- Lower half of a mist head: sits on a mast, houses a camera and carries the upper half.
- Datum: mast axis; z = 0 at the mast's top; front −y.
- Mast: 180 × 82 mm, bevelled to 106 mm faces and 58 mm flanks; M5 threads at (±44, ±32). Two lamp covers lie flush in its flanks, and the head holds their tops.
- Upper half: a 230 mm ring at z = 30, with a round 79 mm notch about the camera's axis. It stands on four bosses that reach down to z = 24 at (±62, ±66), with M3 inserts screwed from below.
- A 40 mm mist duct passes on the axis.
- Camera: 70 × 3 mm round window, front at y = −116, axis at z = 11; module 56 × 26 × 24 mm behind it, with an upright part of 14 × 52 × 10 mm. Its plug needs a 14 mm hole at (−45, 0).
- Nothing lower than z = −35.
- Obstacles press with 120 N down on the head or 135 N up under the camera.
- Damp, wiped, lit from below by the lamps' UV-C; 120 a year.

One piece joins a round bowl, a bevelled socket and a camera housing lying across them. No simple tool would release that shape, so I print it in ASA, lying on the camera's front with supports. White paint keeps off the UV-C, which would make the ASA brittle.

A 4 mm floor rests on the mast's end. A push from above reaches it across the bowl's wall, as the ring stands on four bosses 23 mm outside the socket. At 30 N each, a strip of wall 58 mm wide bends with 30 × 23 / (58 × 3² / 6) = 8 MPa, against some 25 MPa for printed ASA across its layers. If the push comes at the edge, the ring tips by 0.2 mm and bears on the bowl's rim too. A skirt with 0.4 mm of play places the head on the mast. It reaches up to 12 mm down in front and behind, and about 3 mm at the flanks, where the bowl curves up. There it holds the lamp covers' tops. The clamping of the four M5 screws takes sideways knocks.

The bowl's wall is 3 mm. The camera housing is 78 mm across with a 64 mm room, which clears the module's corners. Its wall is 7 mm behind the window's ledge and thins to about 4.5 mm at the rear of the room. There the push from below, 135 N at up to 40 mm, bends it with less than 1 MPa. The weak place is the housing's root at the mast's front, up to 75 mm from the push. The 4 mm floor alone, over the mast's 106 mm face, would bend with 135 × 75 / (106 × 4² / 6) = 36 MPa, more than the 25 MPa it bears. The skirt and the bowl's wall help it, but I have no sum for their share, so a printed head on a mast must first bear 135 N under the window's edge. If it cracks, a 6 mm floor takes the push alone, with 16 MPa. The housing's underside is at z = −28, and its top at z = 50, in the ring's notch.

Four 12 mm bosses guide the M3 screws up to the ring. The duct has a 42 mm hole.

CAD program (CadQuery, mm):

```python
"""Head bowl. x and y count from the mast's axis, z from the floor: the mast's top is at 1406. MAST_Y and CAMERA_Y count from the robot's middle."""

import cadquery as cq

BOND = 0.2  # glue line
MAST_Y = 104
MAST_W = 180
MAST_D = 82
MAST_FACE = 106
MAST_SIDE = 58
MAST_TOP = 1406
HEAD_R = 115
RING_Z = 1436
BOWL_PROFILE = [(0, 1392), (55, 1395), (96, 1404), (110, 1413), (HEAD_R, RING_Z)]
CAMERA_Z = 1417
CAMERA_Y = -12
CAMERA_D = 78
CAMERA_FACE = 70
CLEAR = {3: 3.4, 4: 4.5, 5: 5.5, 6: 6.6}  # ISO 273 medium


def mast_body(z, height, grow):
    """The mast's plan, extruded from z: flat faces, bevels, and flat flanks for the lamp covers."""
    corners = [(MAST_FACE / 2, -MAST_D / 2), (MAST_W / 2, -MAST_SIDE / 2), (MAST_W / 2, MAST_SIDE / 2), (MAST_FACE / 2, MAST_D / 2)]
    return (
        cq.Workplane("XY", origin=(0, 0, z))
        .polyline(corners + [(-x, -y) for x, y in corners])
        .close()
        .offset2D(grow, "intersection")
        .extrude(height)
        .edges("|Z")
        .fillet(5 + grow)
    )


def bore(place, d, depth, points=((0, 0),)):
    """Cutter for holes from this workplane down its own -z."""
    return place.pushPoints(list(points)).circle(d / 2).extrude(-depth)


def level(z):
    return cq.Workplane("XY", origin=(0, 0, z))


def grid(xs, ys):
    return [(x, y) for y in ys for x in xs]


def both(v):
    return -v, v


DUCT_D = 40
HEAD_WALL = 3
MAST_PORTS = grid(both(44), both(32))  # screw ports of the extrusion
HEAD_SCREWS = grid(both(62), both(66))
MAST_LEAD, MAST_LEAD_D = (-45, 0), 14  # seat of the camera's plug
CAMERA_FACE_T = 3
CAMERA_AT = (0, CAMERA_Y - MAST_Y, CAMERA_Z)
CAMERA_AXIS = cq.Workplane("XZ", origin=CAMERA_AT)
POD_PROFILE = [(CAMERA_D / 2, 0), (CAMERA_D / 2, -22), (CAMERA_D / 2 - 6, -52), (CAMERA_D / 2 - 18, -74)]
CAMERA_ROOM = 40  # depth of the pod's room


def bowl_body(inset=0):
    points = [(max(r - inset * (r / HEAD_R) ** 4, 0), z + inset * (z < RING_Z)) for r, z in BOWL_PROFILE]
    return (
        cq.Workplane("XZ")
        .moveTo(*points[0])
        .spline(points[1:], tangents=[(1, 0), (0, 1)], includeCurrent=True)
        .lineTo(0, RING_Z)
        .close()
        .revolve(360, (0, 0, 0), (0, 1, 0))
    )


def pod_body():
    # local y points out of the camera's face
    plane = cq.Plane(origin=CAMERA_AT, xDir=(1, 0, 0), normal=(0, 0, -1))
    return (
        cq.Workplane(plane)
        .moveTo(0, 0)
        .lineTo(CAMERA_D / 2 - 2.5, 0)
        .tangentArcPoint((2.5, -2.5))
        .lineTo(*POD_PROFILE[1])
        .spline(POD_PROFILE[2:], tangents=[(0, -1), (-1, -1)], includeCurrent=True)
        .lineTo(0, POD_PROFILE[-1][1])
        .close()
        .revolve(360, (0, 0, 0), (0, 1, 0))
    )


screw_posts = level(MAST_TOP - 6).pushPoints(HEAD_SCREWS).circle(6).extrude(RING_Z - MAST_TOP + 6 - 6)

result = (
    bowl_body()
    .cut(bowl_body(HEAD_WALL))
    .union(mast_body(MAST_TOP - 12, 12 + 4, 3.5))  # socket of the mast
    .union(screw_posts)
    .intersect(bowl_body())
    .union(pod_body())
    .cut(mast_body(MAST_TOP - 40, 40, 0.4))
    .cut(bore(CAMERA_AXIS, CAMERA_FACE + 2 * BOND, CAMERA_FACE_T))
    .cut(bore(CAMERA_AXIS, CAMERA_FACE - 6, CAMERA_ROOM))
    .cut(bore(CAMERA_AXIS, 12, 80, [(0, 2)]))
    .cut(bore(level(RING_Z), DUCT_D + 2, 50))
    .cut(bore(level(RING_Z), MAST_LEAD_D, 50, [MAST_LEAD]))
    .cut(bore(level(RING_Z), CLEAR[5], 50, MAST_PORTS))
    .cut(bore(level(RING_Z), CLEAR[3], 60, HEAD_SCREWS))
    .cut(bore(level(MAST_TOP + 4), 7, 30, HEAD_SCREWS))
)
```
